Please design one spur wheel that serves two successive reductions in a valve actuator, so that we stock a single part. In both places a 12-tooth pinion drives it: module 1, 20 degrees, shift +0.3, axis 27 mm away. The harder place sees 9 N m at a motor stall; the faster one turns at 852 rpm. Both run in oil and reverse.

The wheel sits on a shaft 10.03 mm across with two flats 8.02 mm apart. In the tighter place it fills the 9 mm between a shaft shoulder and the inner ring of a 698 bearing. That ring is 11.5 mm across; the outer ring and the plate round it lie flush with it and stand still, so the turning wheel may not touch them.

6,000 a year, two in each actuator.

Twice 27 mm at module 1 is 54 teeth, less the pinion's 12, so the wheel has 42. Its shift of -0.3 answers the pinion's and gives a tip diameter of 43.4 mm.

The rim is 8 mm wide. At 9 N m the teeth carry 9 / 0.021 = 430 N, about 140 MPa at the root, which heat-treated 42CrMo4 bears as cut. No hardening follows, so the bore keeps its size.

On one side a hub 11.5 mm across stands out by 1 mm. It meets only the bearing's inner ring and holds the teeth 1 mm clear of the fixed outer ring and plate. Hub and rim together fill the 9 mm.

The hole is 10 mm round with two flats 8 mm apart, a light press on the shaft. The flats carry the torque without a key, whose slot would thin such a small shaft. The blank is turned, the hole broached and the teeth hobbed.

The model, in CadQuery:

```python
"""Stage wheel."""

from math import acos, cos, degrees, pi, radians, sin, sqrt, tan
import cadquery as cq


def polar(radius, angle):
    return (radius * cos(radians(angle)), radius * sin(radians(angle)))


FLATS = 8
FLATS_D = 10
STAGE_MODULE = 1
STAGE_WHEEL = 42
STAGE_WIDTH = 8
SHIFT, BACKLASH = 0.3, 0.08  # pinions are shifted out and their wheels in


def tip_diameter(module, teeth, shift=0):
    return module * (teeth + 2 + 2 * shift)


BORE_R = FLATS / 2
HUB_R = 11.5 / 2
TIP_R = tip_diameter(STAGE_MODULE, STAGE_WHEEL, -SHIFT) / 2
EDGE = 0.3

# Half section (r, z), its outer corners chamfered
STAGE_BLANK = [
    (BORE_R + EDGE, -1),
    (HUB_R - EDGE, -1),
    (HUB_R, -1 + EDGE),
    (HUB_R, 0),
    (TIP_R - EDGE, 0),
    (TIP_R, EDGE),
    (TIP_R, STAGE_WIDTH - EDGE),
    (TIP_R - EDGE, STAGE_WIDTH),
    (BORE_R + EDGE, STAGE_WIDTH),
    (BORE_R, STAGE_WIDTH - EDGE),
    (BORE_R, -1 + EDGE),
]


def flatted_hole(z=0, across=FLATS, d=FLATS_D):
    """A round hole with two flats."""
    x, y = sqrt(d**2 - across**2) / 2, across / 2
    return (
        cq.Workplane("XY", origin=(0, 0, z))
        .moveTo(-x, -y)
        .lineTo(x, -y)
        .threePointArc((d / 2, 0), (x, y))
        .lineTo(-x, y)
        .threePointArc((-d / 2, 0), (-x, -y))
        .close()
    )


def flank(module, teeth, shift, backlash, low, high):
    """Three points (radius, half angle) of an involute tooth between two radii."""
    pitch = module * teeth / 2
    base, involute = pitch * cos(radians(20)), lambda a: tan(a) - a
    half = (module * (pi / 2 + 2 * shift * tan(radians(20))) - backlash) / 2 / pitch + involute(radians(20))
    low = max(low, base)
    return [(r, degrees(half - involute(acos(base / r)))) for r in (low, low + 0.4 * (high - low), high)]


def gear(module, teeth, shift, backlash=BACKLASH, addendum=1.1, dedendum=1.25):
    """Outline of an involute gear with a tooth on +x; its tips stand a little over the turned blank."""
    root = module * (teeth / 2 + shift - dedendum)
    side = flank(module, teeth, shift, backlash, root + 0.25 * module, module * (teeth / 2 + shift + addendum))
    foot = (root, min(side[0][1] + degrees(0.2 * module / root), 170 / teeth))
    outline = cq.Workplane("XY").moveTo(*polar(root, -foot[1]))
    for middle in (k * 360 / teeth for k in range(teeth)):
        rising, falling = ([polar(r, middle + way * a) for r, a in [foot, *side]] for way in (-1, 1))
        outline = (
            outline.lineTo(*rising[1])
            .threePointArc(rising[2], rising[3])
            .lineTo(*falling[3])
            .threePointArc(falling[2], falling[1])
            .lineTo(*falling[0])
            .lineTo(*polar(root, middle + 360 / teeth - foot[1]))
        )
    return outline.close()


def tooth_gaps(module, teeth, shift, width):
    """What the hob takes out of a blank over its width."""
    return (
        cq.Workplane("XY")
        .circle(module * (teeth / 2 + 3))
        .extrude(width)
        .cut(gear(module, teeth, shift).extrude(width))
    )


wheel = (
    cq.Workplane("XZ")
    .polyline(STAGE_BLANK)
    .close()
    .revolve(360, (0, 0, 0), (0, 1, 0))
    .cut(tooth_gaps(STAGE_MODULE, STAGE_WHEEL, -SHIFT, STAGE_WIDTH))
    .cut(flatted_hole(z=-1).extrude(STAGE_WIDTH + 1))
)

result = wheel
```
